Background: the lower end of a micro servo's case, below motor and circuit board. Sizes in mm; x from the case's middle toward the output, z from the bottom face.

- Meets the case body at z 7.7, outline 23.1×12.1, R1.1. The body's tongues, 3×0.45×0.9, hang at x 5, y ±5.33.
- Motor at x −5.05: can Ø12 above z 3.5, cap Ø11.7 down to 2.7, two tags 5.2 apart down to 1.6. Two Ø0.7 wires run from them at z 1.9, then up to the board.
- Board: underside at z 7.7, to be pressed up against the body at x 7.7, y ±4.8, whatever its thickness scatter. Two Ø0.98 pegs of the body come through it at x 7.7, y ±4, down to z 7.3.
- Socket under the board, 4.6 wide and 1.75 high, facing the +x end; its plug enters from outside.
- Four Ø1 screws on 20.7×9.6, heads Ø1.8×0.6 with undersides at z 1.1; nothing may stand below z 0.
- Used in dry rooms.
- Yearly need: 50,000.

Motor, socket and tongues enter this cover from the seam, so I mould it in PA6-GF30 with all rooms and notches open to that side.

The motor's pocket is 12.04 mm in a 12.1 mm case. No wall can stand at its sides, and only about 0.4 mm at the end, so the pocket breaks out in three windows from z 2.6 up. A ledge lies 0.1 mm under the motor's cap, and a well inside it takes the tags. A passage 6.8 mm wide leads the wires to the board's room.

Two ribs at x 7.7 press on the board. Each ends in a ridge 0.5 mm wide at its foot that stands 0.1 mm above the seam, and the screws crush it until the cover meets the body. That takes up the scatter of the board's thickness.

The corners are cut back 1.1 mm, so the screw heads lie 0.5 mm inside the bottom face, and the 0.9 mm floor is thickened round them. A 4.8 × 2.3 mm opening lets the plug in. The gate sits in a shallow dimple of the floor.

CAD program (build123d, mm):

```python
"""Bottom cover."""

from collections import namedtuple
from build123d import *

FAST_THINNING, SLOW_THINNING = 0.015, 0.007
Gear = namedtuple("Gear", "module teeth shift topping thinning", defaults=[0, FAST_THINNING])
MOTOR_PINION, FIRST_WHEEL = Gear(0.18, 9, 0.45, 0.05), Gear(0.18, 46, -0.45)
THIRD_PINION, OUTPUT_WHEEL = Gear(0.25, 12, 0.4, 0, SLOW_THINNING), Gear(0.25, 35, 0.1, 0, SLOW_THINNING)


def centres(a, b):
    return a.module * ((a.teeth + b.teeth) / 2 + a.shift + b.shift)


OUTPUT_X = 5.9
CENTRE_X = OUTPUT_X - centres(THIRD_PINION, OUTPUT_WHEEL)
MOTOR_X = CENTRE_X - centres(MOTOR_PINION, FIRST_WHEEL)
LEAD_IN = 0.3  # where one piece has the whole lead-in
MOUTH_LEAD = 0.1
CASE_L, CASE_W, CASE_R = 23.1, 12.1, 1.1  # at the lower seam, where it is widest
DRAFT = 0.5
LOWER_SEAM = 7.7
FLOOR = 0.9
FLOOR_EDGE = 0.4
SCREW_PITCH = (20.7, 9.6)
SCREW_HOLE = 1.1
RELIEF_DEPTH, RELIEF_R = 1.1, 1.2
WINDOW_W, END_WINDOW_W, WINDOW_Z = 4.0, 2.2, 2.6
OPENING_W, OPENING_H = 4.8, 2.3
DIMPLE_D, DIMPLE_DEPTH, GATE_D = 1.9, 0.15, 0.8
ROOM_X, ROOM_Y, ROOM_CORNER, ROOM_START = 10.7, 5.1, 2.45, 0.3  # the room for the board
PARTITION, PASSAGE_W = 0.9, 6.8  # the wall round the motor, and the wires' way through it
RIB_X = 7.7
RIB_W = 1.0
RIB_REACH = 0.55
RIDGE_W, RIDGE_H, CRUSH = 0.5, 0.4, 0.1  # ridges on the cover's ribs, which the screws crush against the board
LAP_X, LAP_L, LAP_W, LAP_H = 5.0, 3.0, 0.45, 0.9  # half lap between body and bottom cover
FIT = 0.04  # a side, between mouldings
MOTOR_D = 12.0
POCKET_D = MOTOR_D + 0.04  # clearance; the motor is glued into the body, not into this cover
BOARD_PLAY = 0.1
UP = (Align.CENTER, Align.CENTER, Align.MIN)
DOWN = (Align.CENTER, Align.CENTER, Align.MAX)


def level(z):
    return Plane.XY.offset(z)


def case_outline():
    with BuildSketch(level(LOWER_SEAM)) as outline:
        RectangleRounded(CASE_L, CASE_W, CASE_R)
    return outline.sketch


def board_room_outline(z, start, motor_d, inset=0.0):
    """The room beside the motor in plan."""
    x, y = ROOM_X - inset, ROOM_Y - inset
    with BuildSketch(level(z)) as outline:
        Polygon((start, -y), (x - ROOM_CORNER, -y), (x, ROOM_CORNER - y), (x, y - ROOM_CORNER), (x - ROOM_CORNER, y), (start, y), align=None)
        with Locations((MOTOR_X, 0)):
            Circle(motor_d / 2, mode=Mode.SUBTRACT)
    return outline.sketch


def ribbed_room_outline(z, reach, inset=0.0):
    with BuildSketch(level(z)) as outline:
        add(board_room_outline(0, ROOM_START, POCKET_D + 2 * PARTITION, inset))
        with Locations((RIB_X, ROOM_Y), (RIB_X, -ROOM_Y)):
            Rectangle(RIB_W, 2 * reach, mode=Mode.SUBTRACT)
    return outline.sketch


def motor_pocket_outline(z):
    """The can's pocket with the three windows, where little or no wall would be left."""
    with BuildSketch(level(z)) as outline:
        with Locations((MOTOR_X, 0)):
            Circle(POCKET_D / 2)
            Rectangle(WINDOW_W, CASE_W + 2)
            Rectangle(CASE_L / 2, END_WINDOW_W, align=(Align.MAX, Align.CENTER))
    return outline.sketch


def pocket_lead_in(way):
    """The mouth of the can's pocket at the lower seam, chamfered where the wall is thick enough. Way: 1 in the body, -1 in the cover."""
    with BuildPart() as lead:
        with Locations(Location((MOTOR_X, 0, LOWER_SEAM), (90 - 90 * way, 0, 90))):
            Cone(POCKET_D / 2 + LEAD_IN, POCKET_D / 2 - LEAD_IN, 4 * LEAD_IN, align=UP)
        with Locations((0, 0, LOWER_SEAM)):
            Box(2 * ROOM_X, 2 * ROOM_Y, 2, mode=Mode.INTERSECT)
            with GridLocations(*SCREW_PITCH, 2, 2):
                Cylinder(SCREW_HOLE / 2 + PARTITION, 2, mode=Mode.SUBTRACT)
    return lead.part


def lap_outline(z, play=0.0):
    with BuildSketch(level(z)) as outline:
        with Locations((LAP_X, ROOM_Y + LAP_W / 2), (LAP_X, -ROOM_Y - LAP_W / 2)):
            Rectangle(LAP_L + 2 * play, LAP_W + 2 * play)
    return outline.sketch


def relief_outline():
    with BuildSketch() as outline:
        with GridLocations(SCREW_PITCH[0] + 2 * RELIEF_R, SCREW_PITCH[1] + 2 * RELIEF_R, 2, 2):
            RectangleRounded(4 * RELIEF_R, 4 * RELIEF_R, RELIEF_R)
    return outline.sketch


with BuildPart() as cover:
    extrude(case_outline(), amount=LOWER_SEAM, dir=(0, 0, -1), taper=DRAFT)
    fillet(cover.edges().group_by(Axis.Z)[0], FLOOR_EDGE)
    # Corner reliefs for the screw heads
    extrude(relief_outline(), amount=RELIEF_DEPTH, mode=Mode.SUBTRACT)
    with BuildSketch(level(RELIEF_DEPTH)):
        with GridLocations(*SCREW_PITCH, 2, 2):
            Circle(SCREW_HOLE / 2)
    extrude(amount=LOWER_SEAM, taper=-DRAFT, mode=Mode.SUBTRACT)
    with Locations((0, 0, RELIEF_DEPTH)):
        with GridLocations(*SCREW_PITCH, 2, 2):
            Cone(SCREW_HOLE / 2 + MOUTH_LEAD, SCREW_HOLE / 2 - MOUTH_LEAD, 2 * MOUTH_LEAD, align=UP, mode=Mode.SUBTRACT)
    # Motor pocket, with a ledge under the cap and a well for its tags
    extrude(motor_pocket_outline(WINDOW_Z), amount=LOWER_SEAM, taper=-DRAFT, mode=Mode.SUBTRACT)
    add(pocket_lead_in(-1), mode=Mode.SUBTRACT)
    with Locations((MOTOR_X, 0, FLOOR)):
        Cylinder(POCKET_D / 2 - PARTITION, WINDOW_Z, align=UP, mode=Mode.SUBTRACT)
    # Room under the board, and the wires' passage to it
    extrude(ribbed_room_outline(LOWER_SEAM, RIB_REACH), amount=LOWER_SEAM - FLOOR, dir=(0, 0, -1), taper=DRAFT, mode=Mode.SUBTRACT)
    with BuildSketch(level(FLOOR)):
        Rectangle(-MOTOR_X, PASSAGE_W)
    extrude(amount=LOWER_SEAM, taper=-DRAFT, mode=Mode.SUBTRACT)
    # The floor is thicker round the corner reliefs
    with BuildPart():
        extrude(board_room_outline(FLOOR / 2, RIB_X, POCKET_D, -0.2), amount=RELIEF_DEPTH + FLOOR / 2)
        with Locations((0, 0, FLOOR)):
            Box(CASE_L, 2 * (ROOM_Y - ROOM_CORNER - 0.5), WINDOW_Z, align=UP, mode=Mode.SUBTRACT)
        extrude(relief_outline(), amount=RELIEF_DEPTH, mode=Mode.SUBTRACT)
    extrude(lap_outline(LOWER_SEAM, FIT), amount=-LAP_H - 0.1, mode=Mode.SUBTRACT)
    # The ribs end in crush ridges, which take up the scatter of the board's thickness
    ridge_z = LOWER_SEAM + CRUSH - RIDGE_H
    with Locations((RIB_X, 0, ridge_z)):
        Box(2 * RIB_W, 2 * ROOM_Y, RIDGE_H, align=UP, mode=Mode.SUBTRACT)
    with BuildSketch(Plane.XZ.offset(ROOM_Y - RIB_REACH / 2), Plane.XZ.offset(RIB_REACH / 2 - ROOM_Y)):
        with Locations((RIB_X, ridge_z)):
            Trapezoid(RIDGE_W, RIDGE_H, 65, align=(Align.CENTER, Align.MIN))
    extrude(amount=RIB_REACH / 2 - BOARD_PLAY / 2, both=True)
    # Opening for the bus plug
    with Locations((CASE_L / 2, 0, LOWER_SEAM)):
        Box(3, OPENING_W, OPENING_H, align=DOWN, mode=Mode.SUBTRACT)
    # Gate dimple with its pip
    with BuildSketch():
        Circle(DIMPLE_D / 2)
        Circle(GATE_D / 2, mode=Mode.SUBTRACT)
    extrude(amount=DIMPLE_DEPTH, mode=Mode.SUBTRACT)

result = cover.part
```
